When a robot's elbow drive runs away, its counterweight falls on a polyurethane roller, 140 mm across and 180 long, and this part holds that roller on the turntable. Its seat there is a milled pad, 108 × 200 mm, with six M16 threads at ±32 mm along and 0 and ±56 mm across. From the pad's centre, the roller's 40 mm pin lies 147 mm to the rear and 102 up. The blow is 170 kN, down and forward at 60° to the floor. The weight's body straddles the roller in a tunnel 304 mm wide; its roof is 110 mm from the pin's axis at first touch and must be free to come 30 mm nearer. The shop needs 60 a year.

The blow's line passes only about 30 mm behind the foot's rear edge. The bracket is therefore mostly pressed onto its pad, and 170 kN tips it with just 5 kN·m, which six M16 screws hold easily.

It is one ductile iron casting, since a crash load calls for metal that yields before it cracks. Printed sand suits 60 a year. Two lugs, 180 mm apart inside, rise from a foot 28 mm thick and lean back to the pin. Their 78 mm radius lets the weight's roof come 30 mm nearer, and at 276 mm over all they fit the tunnel.

Each lug is 48 mm thick, recessed to 28 round the bore so that the pin's ends and washers lie inside. The bore then bears 85,000 / (40 × 28) = 76 MPa. Both bores are reamed in line, the foot is milled, and the screw heads get spot faces.

The part in OpenSCAD (millimetres):

```openscad
// Stop bracket, drawn where it stands on the robot: x runs to the rear from the turntable's axis, z up from the floor. The pad's centre lies at (278, 0, 418).

$fn = 96;
eps = 0.01;

EDGE_BREAK = 0.5;
CAST_BREAK = 1;  // chamfer where a machined face meets the cast skin
TOOLING = 9;
MOTOR_PAD = 418;
TAIL_PAD = [278, 108];  // centre, length
ROLLER_AT = [425, 520];
ROLLER_BORE = 40;
ROLLER_LUG = [90, 138, 78];  // inner face, outer face, radius
BRACKET_FOOT = 28;
BRACKET_SPOT = [30, 2];  // spot faces under its screws' heads: diameter, depth
CLEAR_16 = 17.5;

SOLE_CORNER = 8;
LUG_EDGE = 6;
RECESS = [34, 20];  // round the pin bore's mouth: radius, depth

TAIL_BOLTS = [for (x = [-32, 32], y = [-56, 0, 56]) [x, y]];

inner = ROLLER_LUG[0];
outer = ROLLER_LUG[1];
x0 = TAIL_PAD[0] - TAIL_PAD[1] / 2;
x1 = TAIL_PAD[0] + TAIL_PAD[1] / 2;

// A disc with rounded rims.
module rounded_disc(r, h, edge) {
    rotate_extrude($fn = 180)
        polygon(concat(
            [[0, 0]],
            [for (a = [-90:5:0]) [r - edge + edge * cos(a), edge + edge * sin(a)]],
            [for (a = [0:5:90]) [r - edge + edge * cos(a), h - edge + edge * sin(a)]],
            [[0, h]]
        ));
}

// The foot's plate, chamfered round its underside.
module sole() {
    dx = TAIL_PAD[1] / 2 - SOLE_CORNER;
    dy = outer - 3 - SOLE_CORNER;
    hull()
        for (x = [-dx, dx], y = [-dy, dy])
            translate([x, y, 0]) {
                cylinder(h = CAST_BREAK, r1 = SOLE_CORNER - CAST_BREAK, r2 = SOLE_CORNER);
                translate([0, 0, CAST_BREAK])
                    cylinder(h = BRACKET_FOOT - CAST_BREAK, r = SOLE_CORNER);
            }
}

// The near lug, with its recess and pin bore.
module lug() {
    rotate([90, 0, 0])
        difference() {
            hull()
                for (c = [
                    [ROLLER_AT[0], ROLLER_AT[1], ROLLER_LUG[2]],
                    [x0 + 16, MOTOR_PAD + 22, 12],
                    [x1 + 40, MOTOR_PAD + 28, 26]
                ])
                    translate([c[0], c[1], inner])
                        rounded_disc(c[2], outer - inner, LUG_EDGE);
            translate([ROLLER_AT[0], ROLLER_AT[1], outer - RECESS[1]])
                cylinder(h = RECESS[1] + 5, r = RECESS[0]);
            translate([ROLLER_AT[0], ROLLER_AT[1], inner - 1])
                cylinder(h = outer - inner, d = ROLLER_BORE);
        }
}

// A screw hole with its spot face, from the foot's top at z = 0 down.
module screw_hole() {
    spot = BRACKET_SPOT[0] / 2;
    translate([0, 0, -BRACKET_FOOT - 4])
        cylinder(h = BRACKET_FOOT + 4, d = CLEAR_16);
    translate([0, 0, -BRACKET_SPOT[1]])
        cylinder(h = BRACKET_SPOT[1] + eps, r = spot);
    translate([0, 0, -EDGE_BREAK])
        cylinder(h = EDGE_BREAK + eps, r1 = spot, r2 = spot + EDGE_BREAK + eps);
}

difference() {
    union() {
        translate([TAIL_PAD[0], 0, MOTOR_PAD])
            sole();
        lug();
        mirror([0, 1, 0])
            lug();
    }
    translate([TAIL_PAD[0], 0, MOTOR_PAD + BRACKET_FOOT]) {
        // tooling holes
        for (y = [-28, 28])
            translate([0, y, -BRACKET_FOOT - 4])
                cylinder(h = BRACKET_FOOT + 5, d = TOOLING);
        // screw holes
        for (p = TAIL_BOLTS)
            translate([p[0], p[1], 0])
                screw_hole();
    }
}
```
